Closes the rear of a servo motor and carries what sits behind it. Datum: the motor housing's end face, z to the rear.

- Housing: 85.05 mm bore, O-ring at its mouth, 110 mm outside; four M4 screws, four M4 tie screws and a 3 mm dowel on a 97 mm circle. Dust can enter their holes at the seam, outside the O-ring; a 7 mm sealing washer under each of the eight heads keeps it out of the cover.
- Shaft: a 6000 bearing (26 × 8 mm) from z −4.5 to 3.5. It must slide under a 1 mm high wave washer, yet not creep round when warm.
- Windings end at z −1, out to 80 mm diameter.
- Brake: face at z 5.5, 70 mm outside, 30 mm bore, three M3 on 62 mm. Its 16 mm hub reaches in to z 4.5.
- Behind: a bracket (three M3 on 78 mm) and a dust-tight cover (106 mm bore, four M3 on 98 mm).
- Two cable bundles pass at 37 mm radius, just outside the brake, with plugs of 19 × 7.3 and 6 × 4.1 mm already fitted.
- 500 a year.

Shaft and stator must share an axis, so I turn the bearing seat and the 85 mm spigot in one chucking. 6061 is light and carries heat to the outside; it is anodised.

Aluminium grows away from a steel bearing when warm. For a bearing that has to slide this is no harm, but the ring could creep. A groove 2 mm wide in the 26 mm seat holds an O-ring that grips it.

The seat sits in a 33 mm boss reaching 5 mm into the motor. Round it the inside is milled away to 81.5 mm, which leaves 0.75 mm round the windings and 1 mm behind them. The plate itself is 5.5 mm thick, enough for the M3 threads. A 1 mm raised pilot centres the brake.

Windows of 22 × 9 and 8 × 9 mm let the plugs through. Each has a 2 mm deep seat for a grommet, which the brake then holds down along its inner half. A groove round the 105.95 mm rim and a small one at each cover screw take O-rings against dust.

The part in CadQuery (millimetres):

```python
"""End shield. z = 0 is the front end of the bearing boss, 5 mm inside the motor from the housing's end face; z runs to the rear."""

import math
import cadquery as cq


def polar(radius, angle):
    return radius * math.cos(math.radians(angle)), radius * math.sin(math.radians(angle))


def circle_of(diameter, count, start=0):
    return [polar(diameter / 2, start + 360 * k / count) for k in range(count)]


SLIP = 0.03
GLUE = 0.05
EDGE = 0.3
LEAD = 0.5
CLEAR = {3: 3.4, 4: 4.5, 6: 6.6}  # ISO 273 medium clearance holes
DRILL_POINT = 140
GLAND_DEEP = 1.15
GLAND_WIDE = 2
SCREW_GLAND = (6, 0.75)
REAR_BEARING = (10, 26, 8)  # 6000
STATOR_D = 85
GROOVES = 8
RIB_CIRCLE, RIB_TURN = 97, 180 / GROOVES
TIE_SCREWS, END_SCREWS = circle_of(RIB_CIRCLE, 4, RIB_TURN), circle_of(RIB_CIRCLE, 4, -RIB_TURN)
CLOCK_HOLE = 3.1
CLOCK_DEEP = 3
REAR_CLOCK = circle_of(RIB_CIRCLE, 2, RIB_TURN + 6.5)[1]
SHIELD_D, SHIELD_T, SHIELD_BOSS, SHIELD_SPIGOT = 106, 5.5, (33, 5), (81.5, 3)
SHIELD_BORE, SHIELD_GLAND_Z, WAVE_ROOM = 20, 1.5, 1
SHIELD_BACK = SHIELD_BOSS[1] + SHIELD_T
BRAKE_PILOT = (30, 1)
BRAKE_SCREWS = circle_of(62, 3, 30)
BRACKET_SCREWS = circle_of(78, 3, 15)
SCREW_D = 3
PHASE_SIDE, SENSE_SIDE = 315, 225  # where the leads rise
COVER_CIRCLE = 98
COVER_TURN = 45
COVER_SCREWS = circle_of(COVER_CIRCLE, 4, COVER_TURN)
PHASE_WINDOW, SENSE_WINDOW = (PHASE_SIDE, 22), (SENSE_SIDE, 8)  # side and length; the stator's plugs pass through them
LEAD_WINDOW_AT, LEAD_WINDOW_W, LEAD_WINDOW_R = 35, 9, 3
GROMMET_T = 2
GROMMET_LEDGE = 2


def corners(outline):
    """An outline as (radius, z), with its chamfers cut."""
    plain, out = [cq.Vector(c[0] / 2, c[1]) for c in outline], []
    for k, (corner, here) in enumerate(zip(outline, plain)):
        if len(corner) > 2:
            out += [here + (plain[j % len(plain)] - here).normalized() * corner[2] for j in (k - 1, k + 1)]
        else:
            out.append(here)
    return [(p.x, p.y) for p in out]


def turned(outline):
    return cq.Workplane("XZ").polyline(corners(outline)).close().revolve(360, (0, 0), (0, 1))


SHIELD_GLAND_D = SHIELD_D - 2 * GLAND_DEEP
GLAND_Z = SHIELD_BOSS[1] + SHIELD_GLAND_Z
SPIGOT_Z = SHIELD_BOSS[1] - SHIELD_SPIGOT[1]
SHIELD_L = SHIELD_BACK + BRAKE_PILOT[1]
HUB_Z = LEAD + REAR_BEARING[2] + WAVE_ROOM
CREEP_D = REAR_BEARING[1] + 2 * GLAND_DEEP  # an O-ring keeps the floating bearing from creeping
CREEP_Z = LEAD + (REAR_BEARING[2] - GLAND_WIDE) / 2
SHIELD = [(REAR_BEARING[1], 0, LEAD), (SHIELD_BOSS[0], 0, EDGE), SHIELD_BOSS,
          (SHIELD_SPIGOT[0], SHIELD_BOSS[1]), (SHIELD_SPIGOT[0], SPIGOT_Z), (STATOR_D, SPIGOT_Z, EDGE),
          (STATOR_D, SHIELD_BOSS[1]), (SHIELD_D - GLUE, SHIELD_BOSS[1], EDGE), (SHIELD_D - GLUE, GLAND_Z), (SHIELD_GLAND_D, GLAND_Z),
          (SHIELD_GLAND_D, GLAND_Z + GLAND_WIDE), (SHIELD_D - GLUE, GLAND_Z + GLAND_WIDE), (SHIELD_D - GLUE, SHIELD_BACK, LEAD),
          (BRAKE_PILOT[0] - SLIP, SHIELD_BACK), (BRAKE_PILOT[0] - SLIP, SHIELD_L, EDGE), (SHIELD_BORE, SHIELD_L),
          (SHIELD_BORE, HUB_Z), (REAR_BEARING[1], HUB_Z), (REAR_BEARING[1], CREEP_Z + GLAND_WIDE),
          (CREEP_D, CREEP_Z + GLAND_WIDE), (CREEP_D, CREEP_Z), (REAR_BEARING[1], CREEP_Z)]


def lead_window(side, long, depth, ledge=0):
    """The cutter of a window; with a ledge at each end, that of its grommet."""
    return (
        cq.Workplane("XY", origin=(0, 0, SHIELD_BACK))
        .center(LEAD_WINDOW_AT, 0)
        .rect(LEAD_WINDOW_W, long + 2 * ledge)
        .extrude(-depth)
        .edges("|Z")
        .fillet(LEAD_WINDOW_R)
        .rotate((0, 0, 0), (0, 0, 1), side)
    )


# tie and shield screws, then brake, bracket and cover threads
shield = (
    turned(SHIELD)
    .copyWorkplane(cq.Workplane("XY", origin=(0, 0, SHIELD_BACK)))
    .pushPoints(TIE_SCREWS + END_SCREWS)
    .cskHole(CLEAR[4], CLEAR[4] + 2 * EDGE, 90)
    .pushPoints(BRAKE_SCREWS + BRACKET_SCREWS)
    .cskHole(SCREW_D, SCREW_D + EDGE, 90)
    .pushPoints(COVER_SCREWS)
    .cboreHole(SCREW_D, *SCREW_GLAND)
)

# rear dowel
point = CLOCK_HOLE / 2 / math.tan(math.radians(DRILL_POINT / 2))
dowel = turned([(0, 0), (CLOCK_HOLE + 2 * EDGE, 0), (CLOCK_HOLE, EDGE), (CLOCK_HOLE, CLOCK_DEEP), (0, CLOCK_DEEP + point)])
shield = shield.cut(dowel.translate((*REAR_CLOCK, SHIELD_BOSS[1])))

for side, long in (PHASE_WINDOW, SENSE_WINDOW):
    shield = shield.cut(lead_window(side, long, SHIELD_T)).cut(lead_window(side, long, GROMMET_T, GROMMET_LEDGE))

result = shield
```
